Sheet fenders cover the tracks of a pump robot, and one of them carries a valve box. Three of these brackets hold each fender over its moving belt.

Datum: y = 0 at the inboard face of the track frame, positive outward; z = 0 at the ground.
- Foot: a plate 10 mm thick and 50 mm high, bolted to the frame at z = 350. The bracket is joined to its inboard face.
- Belt: its upper run lies from y = -48 to 232, with its underside at z = 410 and its lugs' tops at z = 470. It wanders a few millimetres sideways and throws up mud.
- Fender: underside at z = 506.5, from y = -188 to 247, with 10 mm screw holes at two or all three of y = -142, -13 and 168.
- Load: 1 kN downward, including bumps, in the worst case all at the outermost screw.
- The bracket must come off when a belt is changed.
- 360 are needed a year.

The only way from the frame to the fender is round the belt's inner edge, so the bracket is a hook. It is cut from 20 mm S355 plate by laser in one piece, with no welded corner where it bends most.

The upright is 32 mm wide and passes 10 mm from the belt. With 1 kN at the outermost screw, the lever to its middle is 242 mm: 242 N m on 20 × 32² / 6 = 3,413 mm³ gives 71 MPa. The weakest section is the arm at its middle screw hole, where 181 N m on (20 - 8) × 23.8² / 6 = 1,133 mm³ gives 160 MPa, under half of the steel's yield.

Over the belt the arm tapers from 26 mm deep to 14. The gap above the lugs therefore opens from 10.5 mm to 22.5 mm outward, and mud can work its way out. The 20 mm thickness also gives room for M8 threads in the top edge, so the fender is screwed on from above without loose nuts.

CAD program (build123d, mm):

```python
"""Fender bracket, drawn flat: x is the brief's y + 503, measured from the robot's middle, y is the height above the ground, and z runs through the plate."""

from functools import cache
from build123d import *

BELT_W = 280
TRACK_Y = 595
CHEEK_GAP = 160
INNER_T = 12
CHEEK_Y = TRACK_Y - CHEEK_GAP / 2 - INNER_T  # inboard face of the track frame, the brief's y = 0
DECK_Z = 509
DECK_T = 2.5
DECK_UNDER = DECK_Z - DECK_T
BRACKET_T = 20
BRACKET_SCREW_Y = (361, 490, 671)
FOOT = (84, 50, 10)
FOOT_Z = 350
COARSE = {3: 0.5, 4: 0.7, 5: 0.8, 6: 1, 8: 1.25, 10: 1.5, 12: 1.75, 16: 2, 20: 2.5}
X = Vector(1, 0, 0)
Y = Vector(0, 1, 0)
ON_FLOOR = (Align.CENTER, Align.CENTER, Align.MIN)


def outline(*corners):
    """A sketch through corners (x, y), or (x, y, radius) where one is rounded."""
    with BuildSketch() as flat:
        Polygon(*[c[:2] for c in corners], align=None)
        for c in corners:
            if len(c) == 3:
                fillet(flat.vertices().sort_by_distance((c[0], c[1], 0))[0], c[2])
    return flat.sketch


def aim(at, way, across=None):
    """The place at a point whose z axis looks along a way."""
    way = Vector(way)
    return Location(Plane(Vector(at), z_dir=way, x_dir=across or (X if abs(way.X) < 1e-6 else Y)))


def hole(at, along, d, depth):
    return dict(at=tuple(Vector(at)), along=tuple(Vector(along)), d=d, depth=depth)


def tap(at, along, d, depth, through=False, pitch=None):
    """A tapped hole with so much full thread; a blind one is drilled three pitches deeper."""
    pitch = pitch or COARSE[d]
    return dict(hole(at, along, round(d - pitch + 0.01, 1), depth + (0 if through else 3 * pitch)), tap=d, tap_depth=depth, pitch=pitch, through=through)


def drilled(holes):
    """What a list of holes takes away."""
    with BuildPart() as room:
        for h in holes:
            with Locations(aim(h["at"], h["along"])):
                Cylinder(h["d"] / 2, h["depth"], align=ON_FLOOR)
                if "tap" in h:
                    Cylinder(h["tap"] / 2, h["tap_depth"], align=ON_FLOOR)
    return room.part


ARM_TIP_Y, ARM_DEEP = 690, (26, 14)
BRACKET_TAPS = [tap((y, DECK_UNDER, BRACKET_T / 2), -Y, 8, deep, through) for y, deep, through in zip(BRACKET_SCREW_Y, (17, ARM_DEEP[0], ARM_DEEP[1] + 2), (False, True, True))]


@cache
def make_fender_bracket():  # reaches round the belt's inner edge, and tapers so that the gap over the lugs opens outward
    edge, foot, (arm, tip) = TRACK_Y - BELT_W / 2 - 10, CHEEK_Y - FOOT[2], [DECK_UNDER - deep for deep in ARM_DEEP]
    low, high = FOOT_Z - 22, FOOT_Z + 22
    with BuildPart() as bracket:
        extrude(outline((foot, low), (foot, high), (edge, high, 8), (edge, arm, 8), (ARM_TIP_Y, tip, 8), (ARM_TIP_Y, DECK_UNDER), (340, DECK_UNDER),
                        (340, arm, 8), (edge - 32, arm - 14, 20), (edge - 32, low, 40)), BRACKET_T)
        add(drilled(BRACKET_TAPS), mode=Mode.SUBTRACT)
    return bracket.part


result = make_fender_bracket()
```
